We need a post that holds one end of a folding carrying handle on the side of a benchtop bath. Two posts serve each handle.

Datum: the cabinet wall's outer face and the axis of its 5.5 mm hole. Wall and backing are 3.9 mm thick together, and can be reached from inside.

The handle's leg is 9.525 mm rod. It turns on a 4 mm pin, 16 mm long, lying level and parallel to the wall, 11.5 mm out. The leg's rounded end reaches 4 mm past the pin. The handle hangs down when idle and swings up through 90 degrees; the post must stop it between level and 3 degrees above.

A handle carries 150 N. Hands don't always grip it in the middle, so one post may take 100 N upward, at the grip bar 31 mm beyond the pin. Stay within 20 mm of the wall. Indoor use, with splashes of water-glycol. 6,000 a year.

The stop decides the shape. A pocket open downward and outward lets the leg hang, and its roof catches the leg when it rises.

The post is 18 mm long, so the roof's edge lies 6.5 mm beyond the pin and takes 100 × 31 / 6.5 = 477 N. An 18.5 mm diameter leaves 4.25 mm of metal above the pocket. The roof lies 5 mm above the pin's axis, which stops the rod about 2 degrees above level.

The pocket is 10 mm wide for the 9.525 mm rod, and the pin sits 3 mm deep in each cheek. Its floor is 5.1 mm behind the pin, clear of the rounded end as it turns.

Below the floor, 6.4 mm of solid metal is tapped M5 for a screw from inside, so no screw shows outside. The lifting moment pulls that screw with about 100 × 42.5 / 9.25 = 459 N.

I turn it from 303, which cuts freely and resists splashes, then mill the pocket and drill the pin hole in a jig.

The model, in FreeCAD:

```python
"""Handle post, with Z out from the wall and X down. Its pocket is open downward; the roof stops the handle when it is lifted."""

import FreeCAD as App
import Part
from FreeCAD import Vector

POST_D = 18.5
POST_L = 18
PIN_D = 4
PIN_Z = 11.5
POCKET_W = 10
POCKET_FLOOR = 6.4


def turned(*profile):
    """A profile of (radius, z) revolved about z."""
    points = [Vector(r, 0, z) for r, z in profile]
    face = Part.Face(Part.makePolygon(points + points[:1]))
    return face.revolve(Vector(0, 0, 0), Vector(0, 0, 1), 360)


def pierce(shape, normal, places, d, depth=6):
    """Round holes through the wall that lies in a plane."""
    punches = [Part.makeCylinder(d / 2, 2 * depth, place - normal * depth, normal) for place in places]
    return shape.cut(punches)


POST_PROFILE = [(POST_D / 2, 0), (POST_D / 2, POST_L - 0.8), (POST_D / 2 - 0.8, POST_L)]

post = turned((2.5, 0), *POST_PROFILE, (2.5, POST_L))  # tapped M5

pocket = Part.makeBox(POST_D, POCKET_W, POST_L, Vector(0, -POCKET_W / 2, POCKET_FLOOR))
pocket_end = Part.makeCylinder(POCKET_W / 2, POST_L, Vector(0, 0, POCKET_FLOOR))
post = post.cut(pocket.fuse(pocket_end).removeSplitter())

post = pierce(post, Vector(0, -1, 0), [Vector(0, 0, PIN_Z)], PIN_D, POST_D)

result = post.removeSplitter()
Part.show(result)
```
